Toy quadcopter, lower half of the motor pod. The craft lands on it, with up to 10 N on one pod. Sizes in mm from the motor's axis at floor level, arm toward -x, z up.

Above is the upper half, meeting at z 8 on a ring 26.5 across and 12.25 in radius inside. It has 0.9 pilots for 1.2 x 4 screws at (2.2, ±10.4).

The motor's can, 7 across, hangs from the upper half and ends at z 3.6. Two 0.6 leads leave its rear end toward the arm and mustn't be pinched, even if the can slips down. The arm, 6.5 round with flats 4.4 apart, crosses the ring at z 8.1, falling inward 19° to x -9.3. Its key, 8.6 wide and 4.65 high about z 8, fills x -12.25 to -10.6.

A soft pad, 7.6 across and 1.5 thick, goes underneath and touches the floor. The propeller blows down through the pod. 400,000 a year.

Landing load comes in under the motor and has to reach the arm at the ring. A moulded ABS dish does that: a central cup, three spokes 1 mm thick, and a rim that holds the arm's key, with open windows for the air. The spoke toward the arm is 3.8 mm wide. The two narrow ones carry upright ribs that brace the cup. Whether the dish stands the full 10 N needs a test.

The cup's bore is 7.15 mm at the can's end, and a ledge at z 3.4 catches the can if it slips by 0.2 mm. A slot 3 mm wide toward the arm goes down to z 2.65, so even then the 0.6 mm leads have 0.75 mm.

The soft pad sits in a recess 0.4 mm deep, which centres it. Screw heads bear at z 6.6 in 2.5 mm wells, leaving 2.6 mm of thread for the upper half. Two guides rise 1.4 mm past the seam, inside its rim, and locate it.

The part in build123d (millimetres):

```python
"""Pod bottom."""

from functools import cache
from math import cos, hypot, radians, sin, tan
from build123d import *

WALL = 1
DRAFT = 1
PLAY = 0.1  # each side, where moulded edges slip together
SQUEEZE = 0.04  # each side, where screwed halves clamp an arm
LEAD_IN = 0.3
UP = (Align.CENTER, Align.CENTER, Align.MIN)
CLEAR_D = 1.4
WELL_D = 2.5
WELL_BOSS_D = 4.4
MOTOR_R = 52
POD_D, POD_SEAM, RIM_H = 26.5, 8, 3.2
SLOPE = 19  # of the arms and of the pods' spokes
WINDOW_R, SPOKE_W, ARM_SPOKE_W, SPOKE_ANGLE = 12, 2.6, 3.8, 78
SPOKE_T = {1: 1.2, -1: 1}  # of the top and of the bottom
WINDOW_CORNER, ARM_WINDOW_CORNER = 2.4, 3.6
TOWER_D = 10.2
TOWER_TOP = 24.6
CUP_D, CUP_FOOT, CUP_TOP, CUP_BORE, CUP_FLOOR, CUP_LEDGE_D = 9.4, 1.1, 10.2, 7.15, 2.65, 5.6
LEAD_SLOT_W, CAN_PLAY = 3, 0.2
CUP_RIB_R, CUP_RIB_W, CUP_RIB_TOP = 6.7, 1.4, 9
SKIRT, HUB_CORNER = 0.4, 1.2  # where the spokes blend into tower and cup
POD_SCREW_R, POD_SEAT = 10.6, POD_SEAM - 1.4
POD_GUIDE_ANGLE, POD_GUIDE_W, POD_GUIDE_RISE = 32, 1.2, 1.4
FOOT_D, FOOT_T = 7.6, 1.5
ARM_ROOT, ARM_Z = 24, 13.16
ARM_D = 6.5
RIB_D = 7.6
FLATS = 4.4
FLAT_TOP = 14.6
ARM_L = 19.8
MOTOR_L = 20
MOTOR_Z = TOWER_TOP - WALL  # front face
ARM_AT = Pos(ARM_ROOT, 0, ARM_Z) * Rot(0, SLOPE, 0)
ARM_IN_POD = Pos(-MOTOR_R, 0, 0) * ARM_AT
POD_SCREWS = [(POD_SCREW_R * cos(radians(SPOKE_ANGLE)), side * POD_SCREW_R * sin(radians(SPOKE_ANGLE))) for side in (1, -1)]


def pin(at, tip, root, d, draft=DRAFT):
    """An upright boss or core pin, d across at the height of its tip and widening toward its root."""
    length = abs(root - tip)
    plane = Plane((*at, tip), z_dir=(0, 0, root - tip))
    return Solid.make_cone(d / 2, d / 2 + length * tan(radians(draft)), length, plane) if draft else Solid.make_cylinder(d / 2, length, plane)


def rib(at, tip, root, x, y, draft=DRAFT):
    """The same with a rectangular section, x by y at its tip."""
    grow = 2 * abs(root - tip) * tan(radians(draft))
    return Solid.make_loft([Wire.make_rect(x + more, y + more, Plane((*at, z))) for z, more in ((tip, 0), (root, grow))], ruled=True)


def deck_z(side, r, depth=0):
    """Height of a pod's spokes at radius r, this deep under their outer face."""
    return POD_SEAM + side * (RIM_H + (POD_D / 2 - r) * tan(radians(SLOPE)) - depth)


def pod_dish(side):
    """Rim and three spokes of a pod's top (1) or bottom (-1)."""
    rim, hub, lean = POD_D / 2, (TOWER_D if side > 0 else CUP_D) / 2 - 0.4, RIM_H * tan(radians(DRAFT))
    skirt = hub + 0.4 + SKIRT
    with BuildPart() as dish:
        with BuildSketch(Plane.XZ) as profile:
            with BuildLine():
                Polyline((rim, POD_SEAM), (rim - lean, deck_z(side, rim)), (hub, deck_z(side, hub)), (hub, deck_z(side, hub, SPOKE_T[side])),
                         (rim - WALL - lean, deck_z(side, rim - WALL, SPOKE_T[side])), (rim - WALL, POD_SEAM), close=True)
            make_face()
            fillet(profile.vertices().sort_by(Axis.X)[-2], 0.8)
            chamfer(profile.vertices().sort_by(Axis.X)[-1], 0.12)  # the seam's groove
        revolve(axis=Axis.Z)
        with BuildSketch() as windows:
            Circle(WINDOW_R)
            with PolarLocations(WINDOW_R / 2, 2, -SPOKE_ANGLE, 4 * SPOKE_ANGLE):
                Rectangle(WINDOW_R + 1, SPOKE_W, mode=Mode.SUBTRACT)
            with Locations((-WINDOW_R / 2, 0)):
                Rectangle(WINDOW_R + 1, ARM_SPOKE_W, mode=Mode.SUBTRACT)
            Circle(skirt, mode=Mode.SUBTRACT)
            fillet([v for v in windows.vertices() if v.X < 1 - WINDOW_R], ARM_WINDOW_CORNER)
            fillet([v for v in windows.vertices() if abs(v.Y) > WINDOW_R - 1], WINDOW_CORNER)
            fillet([v for v in windows.vertices() if hypot(v.X, v.Y) < skirt + 0.1], HUB_CORNER)
        extrude(amount=TOWER_TOP, mode=Mode.SUBTRACT)
        deck = dish.faces().filter_by(GeomType.CONE).sort_by(SortBy.AREA)[-8:].sort_by(Axis.Z)[-1 if side > 0 else 0]
        fillet([edge for window in deck.inner_wires() if window.length > POD_D and hypot(window.center().X, window.center().Y) > 1 for edge in window.edges()], 0.3)
    return dish.part


def pod_notch():
    """The opening in a pod's rim for the arm's flats."""
    with BuildPart() as notch:
        with BuildSketch(Plane(ARM_IN_POD * Pos(FLAT_TOP - 1, 0, 0) * Plane.YZ.location)):
            Circle(ARM_D / 2 + PLAY)
            Rectangle(RIB_D, FLATS - 2 * SQUEEZE, mode=Mode.INTERSECT)
        extrude(amount=ARM_L - FLAT_TOP + 1.2)
    return notch.part


@cache
def make_pod_bottom():
    can_end = MOTOR_Z - MOTOR_L - CAN_PLAY
    with BuildPart() as bottom:
        with BuildSketch(Plane.XZ) as cup:
            with BuildLine():
                bore, outer = CUP_BORE / 2, CUP_D / 2
                Polyline((0, FOOT_T), (FOOT_D / 2 + 0.1, FOOT_T), (FOOT_D / 2 + 0.1, CUP_FOOT), (outer, CUP_FOOT), (outer, deck_z(-1, outer, WALL / 2)), (outer - 0.12, CUP_TOP),
                         (bore + 0.3, CUP_TOP), (bore + 0.06, CUP_TOP - 0.4), (bore, can_end), (CUP_LEDGE_D / 2, can_end), (CUP_LEDGE_D / 2, CUP_FLOOR), (0, CUP_FLOOR), close=True)
            make_face()
            fillet(cup.vertices().group_by(Axis.Y)[0].sort_by(Axis.X)[-1], 0.4)
        revolve(axis=Axis.Z)
        add(rib((-CUP_D / 2 + 0.6, 0), CUP_FLOOR, CUP_TOP, 4, LEAD_SLOT_W), mode=Mode.SUBTRACT)  # the leads pass under the can's rim
        add(pod_dish(-1))
        with PolarLocations((CUP_D / 2 - WALL / 2 + CUP_RIB_R) / 2, 2, -SPOKE_ANGLE, 4 * SPOKE_ANGLE):  # ribs brace the cup on the narrow spokes
            add(rib((0, 0), CUP_RIB_TOP, deck_z(-1, CUP_RIB_R, WALL / 4), CUP_RIB_R - CUP_D / 2 + WALL / 2, CUP_RIB_W, 0.5))
        with BuildPart():  # screw bosses, which end in the spokes
            add([pin(at, POD_SEAM, CUP_FLOOR, WELL_BOSS_D, 0.5) for at in POD_SCREWS])
            with Locations((0, 0, deck_z(-1, 0, 0.3))):
                Cone(0, 2 * POD_D, 2 * POD_D * tan(radians(SLOPE)), align=UP, mode=Mode.INTERSECT)
        with PolarLocations(WINDOW_R - 0.9, 2, -POD_GUIDE_ANGLE, 4 * POD_GUIDE_ANGLE):  # guides locate the top
            with Locations((0, 0, deck_z(-1, WINDOW_R, 0.2))):
                Box(1.45, POD_GUIDE_W, POD_SEAM - deck_z(-1, WINDOW_R, 0.2), align=(Align.MIN, Align.CENTER, Align.MIN))
            with Locations((0, 0, POD_SEAM)):
                Box(WALL, POD_GUIDE_W, POD_GUIDE_RISE, align=(Align.MIN, Align.CENTER, Align.MIN))
        chamfer(bottom.edges(Select.LAST).group_by(Axis.Z)[-1].sort_by_distance((0, 0, POD_SEAM))[-2:], LEAD_IN)
        add([pin(at, POD_SEAT, 0, WELL_D, 0.5) for at in POD_SCREWS], mode=Mode.SUBTRACT)
        add([pin(at, POD_SEAT, POD_SEAM, CLEAR_D, 0) for at in POD_SCREWS], mode=Mode.SUBTRACT)
        add(pod_notch(), mode=Mode.SUBTRACT)
    return bottom.part


result = make_pod_bottom()
```
